Two of these hold a 6.2 kg glass door on a cabinet's front frame, in warm, damp air that is wiped with ethanol. The hinge axis stands upright, 25 mm in front of the frame. On it turns the door's leaf, 66 mm high, between two 1.6 mm washers, with 1.4 mm of free rise. The 6 mm pin has 77 mm between its head and its clip. Two M5 screws enter the frame 20 mm above and below the bracket's middle, in line with the axis, and the pane's edge passes 10 mm to one side of it. One bracket may have to carry the full 65 N, and each takes a sideways pull of 55 N. Yearly need: 6,000.

The bracket is a U folded from 3 mm stainless steel 304, which needs no coating in damp air.

The leaf, its washers and its rise add up to 66 + 3.2 + 1.4 = 70.6 mm, the space between the two ears. With 3 mm sheet the outside is 76.6 mm, so the pin's 77 mm leaves it 0.4 mm of play.

If one bracket carries the whole door, its lower ear bends at the fold: 65 N × 22 mm = 1,430 N mm over 24 mm³ gives 60 N/mm², under a third of the yield.

The ears are 16 mm wide, which keeps 2 mm from the pane's edge. They run 7 mm past the axis with 6 mm corner radii, leaving about 4 mm of steel in front of the 6.2 mm pin holes. The web has two 5.5 mm holes for the frame screws.

CAD program (build123d, mm):

```python
"""Glass bracket."""

from build123d import *

T = 1
HINGE_PITCH = 40
PIN_GRIP = 77
END_PLAY = 0.4
GLASS_PIVOT = (-348, -25)
BRACKET_T = 3
CUT = Mode.SUBTRACT


def front(y):
    return Plane.XZ.offset(-y)


def side(x):
    return Plane.YZ.offset(x)


def rods(plane, d, depth, at=((0, 0),), taper=0, mode=Mode.ADD):
    """Circles, extruded from the plane."""
    with BuildSketch(plane) as sketch, Locations(*at):
        Circle(d / 2)
    extrude(sketch.sketch, depth, taper=taper, mode=mode)


def holes(plane, d, at=((0, 0),), reach=4):
    rods(plane.offset(-reach), d, 2 * reach, at, mode=CUT)


def bent(plane, line, width, t=T, r=None):
    """Sheet folded along its middle line, with an inside radius of one thickness unless r is given."""
    line = [Vector(p) for p in line]
    normals = [Vector(0, 0, 1).cross(b - a).normalized() for a, b in zip(line, line[1:])]
    corners = list(zip(line, normals[:1] + normals, normals + normals[-1:]))
    left, right = ([p + (a + b) * way * t / 2 / (1 + a.dot(b)) for p, a, b in corners] for way in (1, -1))
    with BuildSketch(plane) as section:
        Polygon(*left, *right[::-1], align=None)
        for (_, a, b), *pair in list(zip(corners, left, right))[1:-1]:
            for corner, radius in zip(pair if a.cross(b).Z > 0 else pair[::-1], (r or t, (r or t) + t)):
                fillet(section.vertices().sort_by_distance(corner)[0], radius)
    extrude(section.sketch, width, dir=plane.z_dir)


def clevis(web_y, height, t):
    """Two ears for a 6 pin on the z axis, folded forward from a web whose back lies at web_y."""
    y, z = web_y - t / 2, (height - t) / 2
    with BuildPart() as part:
        bent(side(-8), [(-7, -z), (y, -z), (y, z), (-7, z)], 16, t)
        fillet(part.edges().filter_by(Axis.Z).group_by(Axis.Y)[0], 6)
        holes(Plane.XY, 6.2, reach=height)
    return part.part


with BuildPart() as bracket:
    add(clevis(-GLASS_PIVOT[1], PIN_GRIP - END_PLAY, BRACKET_T))
    holes(front(-GLASS_PIVOT[1]), 5.5, [(0, s * HINGE_PITCH / 2) for s in (-1, 1)])

result = bracket.part
```
